Three identical rails a year are wanted for the body of one small serving robot. Each holds two plywood side frames 210 mm apart, measured between inner faces. The frames are 15 mm thick and may be cut up to 5 mm deep to receive the rail. A thin front panel is glued along the rail's front face, which lies 4 mm behind the frames' front edges. A sideways push of 10 N on the frames, 394 mm above their feet, tries to fold the body over; take it as shared by the six rail ends. The rails stay indoors and dry.

The rail is a spacer, a gluing face and a stiff corner at once. Planed pine, 18 mm square with edges eased to 3 mm, gives all three and only needs sawing to length.

At 218 mm it enters each frame by 4 mm, so the frame's wood takes the vertical load and stops the rail from turning. One screw along the axis at each end then only has to pull the joint shut. Its 2.5 mm pilot is 25 mm deep, because end grain holds a screw poorly and needs the length.

The push gives 10 × 394/6 = 657 N mm at each end. Levered over the 6 mm from the screw to the eased edge, that is about 110 N of pull on the screw. The rail itself sees 657/972 = 0.7 MPa. Both pilots are drilled in a jig so that they lie on the axis.

The part in CadQuery (millimetres):

```python
"""Cross rail."""

import cadquery as cq

RAIL, RAIL_R = 18, 3  # planed pine, eased edges
PILOT_35 = 2.5
BODY_W = 240
FRAME_T = 15
INNER_X = BODY_W / 2 - FRAME_T
HOUSING = 4
RAIL_PILOT_DEPTH = 25

length = 2 * (INNER_X + HOUSING)

batten = cq.Workplane("YZ").box(RAIL, RAIL, length).edges("|X").fillet(RAIL_R)

pilot = (
    cq.Workplane("YZ", origin=(length / 2, 0, 0))
    .circle(PILOT_35 / 2)
    .extrude(-RAIL_PILOT_DEPTH)
)

result = batten.cut(pilot).cut(pilot.mirror("YZ"))
```
